A robot's upper arm twists on a spindle that runs in two ball bearings, each 42 mm outside, 30 bore and 7 wide. Their outer faces lie 24 mm apart, and the rings' shields begin at 38.2 across. Around them is a nylon cage, 24 deep, that can be bored to any size up to 48. Design the seat between bearings and cage. The shoulder's worst moment, 30 N m, passes through this pair. Six a year are needed, and they are never taken out again.

Over the 17 mm between bearing centres, 30 N m becomes about 1.8 kN on each ring. Straight on nylon, 7 mm wide, that would be 6 MPa, and a printed bore isn't round enough for thin rings. A metal sleeve gives true seats. It doesn't lower the peak pressure on the nylon: being stiff, it leans on the cage as one piece, and the pressure grows from nothing at mid-length to 6 x 30,000 / (45 x 24²) = 7 MPa at its ends, if the bond takes no pull. Nylon bears that, as it yields at some 40 MPa.

It is turned from 7075-T6, 45 outside and 24 long, so the wall over the bearings is about 1.5 mm. Both seats are 42.025, with 0.025 for retaining adhesive, and each is 7 deep.

Between them a land 10 long is left at 39. It sets the bearings' distance, and it touches the outer rings only, as the shields begin at 38.2. The bearings go in from opposite ends, so both mouths are chamfered. The outside is plain, for bonding into the cage.

CAD program (FreeCAD, mm):

```python
"""Medium bearing sleeve."""

import FreeCAD as App
import Part
from FreeCAD import Vector

LEAD_IN = 0.3
BOND = 0.025
BEARING = (30, 42, 7)
SLEEVE_T = 1.5
BEARING_LIFT = 4.5
ARM_SPAN = 24


def bevelled(profile):
    """A turned profile (diameter, z) or (diameter, z, chamfer) as corners in the XZ plane."""
    at, out = [Vector(p[0] / 2, 0, p[1]) for p in profile], []
    for k, p in enumerate(profile):
        if len(p) > 2:
            for j in (k - 1, k + 1):
                out.append(at[k] + (at[j % len(at)] - at[k]).normalize() * p[2])
        else:
            out.append(at[k])
    return out


def turned(profile):
    """Draw the profile and revolve about z."""
    points = bevelled(profile)
    face = Part.Face(Part.makePolygon([*points, points[0]]))
    return face.revolve(Vector(0, 0, 0), Vector(0, 0, 1), 360)


def sleeve_profile():
    """The metal seat of a twist joint's bearings in their printed cage. The arm's has its shoulder between two of them."""
    _, seat, wide = BEARING
    floor, top = BEARING_LIFT, BEARING_LIFT + ARM_SPAN
    outer = seat + 2 * SLEEVE_T
    return [
        (seat - 3, floor + wide),
        (seat + BOND, floor + wide),
        (seat + BOND, floor, LEAD_IN),
        (outer, floor, LEAD_IN),
        (outer, top, 0.2),
        (seat + BOND, top, LEAD_IN),
        (seat + BOND, top - wide),
        (seat - 3, top - wide),
    ]


result = turned(sleeve_profile())
Part.show(result)
```
